This piece is the lower terminal of a variable vacuum capacitor. It closes the vessel's floor and carries the fixed electrodes. Heights are from its underside.

- Underside: bolts to a busbar by an M6 screw that reaches up to 8 mm in.
- Vessel floor: a cup with a 38 mm hole and a 1.5 mm thick floor, underside at 3 mm, flat out to 52 mm diameter.
- Electrodes: six cans with 28 mm holes, their bottoms stacked 1.8 mm high from 5 mm up, centred within 0.02 mm.
- Overhead, at 12 kV peak to this piece, a moving shaft end comes down to 8.3 mm. It has a recess 15 mm in diameter whose ceiling is then at 16.8 mm. Keep at least 1.2 mm away.
- Vacuum above, air below; 80 A rms at 13.56 MHz; joined to its neighbours in a furnace at about 800 °C.
- 3,000 a year.

The piece has to conduct, seal and centre, so I turn it from solid oxygen-free copper, with every locating diameter on one axis.

A 45 mm flange seats under the cup. Above it a 37.94 mm table fills the cup's hole with 0.06 mm for braze, and ends at 5 mm, half a millimetre above the cup's floor. The pilot for the cans is 27.97 mm, so they sit at most 0.015 mm off centre, and it stops level with the top can's bottom at 6.8 mm.

The M6 thread is 9.5 mm deep and its drilling goes to 12 mm, which would break through into the vacuum. A 12 mm boss up to 15 mm leaves 3 mm of copper over the hole. It enters the shaft's recess with 1.5 mm at the side and 1.8 mm above, about 8 kV/mm at 12 kV, and its top edge is rounded to 1 mm.

CAD program (OpenSCAD, mm):

```openscad
// Base.

$fn = 96;

BRAZE_GAP = 0.06;  // on the diameter
PILOT_PLAY = 0.03;  // on the diameter; the closer fit centres the electrodes
EDGE = 0.3;  // broken edges
FIELD_R = 1;  // rounded edges in the electric field
BASE_D = 45;
BASE_H = 3;
BASE_FLAT_D = 28;
BASE_CONE_D = 42;
BASE_CONE_H = 1.5;
BOSS_D = 12;
BOSS_H = 15;
TABLE_D = 38;  // the fixed cans stand on the table
TABLE_H = 5;
CAN_PILOT_D = 28;
TERMINAL_M = 6;  // M6 terminal thread
TERMINAL_TAP = 9.5;
TERMINAL_DRILL = 12;
CANS = 9;
CAN_T = 0.3;
OVERLAP = 21.5;  // at most capacitance
TIP_GAP = 1.5;
// the bottoms lie on each other, the rims are level
function can_h(n) = OVERLAP + TIP_GAP + floor((n + 1) / 2) * CAN_T;
CAN_PILOT_H = TABLE_H + CAN_T + can_h(CANS) - OVERLAP - TIP_GAP;
PITCH = 1;
eps = 0.01;

// A cylinder on the axis, from z0 up to z1.
module rod(d, z0, z1) {
    translate([0, 0, z0]) cylinder(d = d, h = z1 - z0);
}

module body() {
    table_r = (TABLE_D - BRAZE_GAP) / 2;
    pilot_r = (CAN_PILOT_D - PILOT_PLAY) / 2;

    rotate_extrude() polygon(concat(
        [
            [0, 0],
            [BASE_FLAT_D / 2, 0],
            [BASE_CONE_D / 2, BASE_CONE_H],
            [BASE_D / 2 - EDGE, BASE_CONE_H],
            [BASE_D / 2, BASE_CONE_H + EDGE],
            [BASE_D / 2, BASE_H],
            [table_r, BASE_H],
            [table_r, TABLE_H - EDGE],
            [table_r - EDGE, TABLE_H],
            [pilot_r, TABLE_H],
            [pilot_r, CAN_PILOT_H],
            [BOSS_D / 2, CAN_PILOT_H]
        ],
        // rounded rim of the boss
        [for (a = [0 : 5 : 90])
            [BOSS_D / 2 - FIELD_R + FIELD_R * cos(a), BOSS_H - FIELD_R + FIELD_R * sin(a)]],
        [[0, BOSS_H]]
    ));
}

difference() {
    body();
    rod(TERMINAL_M, -eps, TERMINAL_TAP);
    rod(TERMINAL_M - PITCH, -eps, TERMINAL_DRILL);
}
```
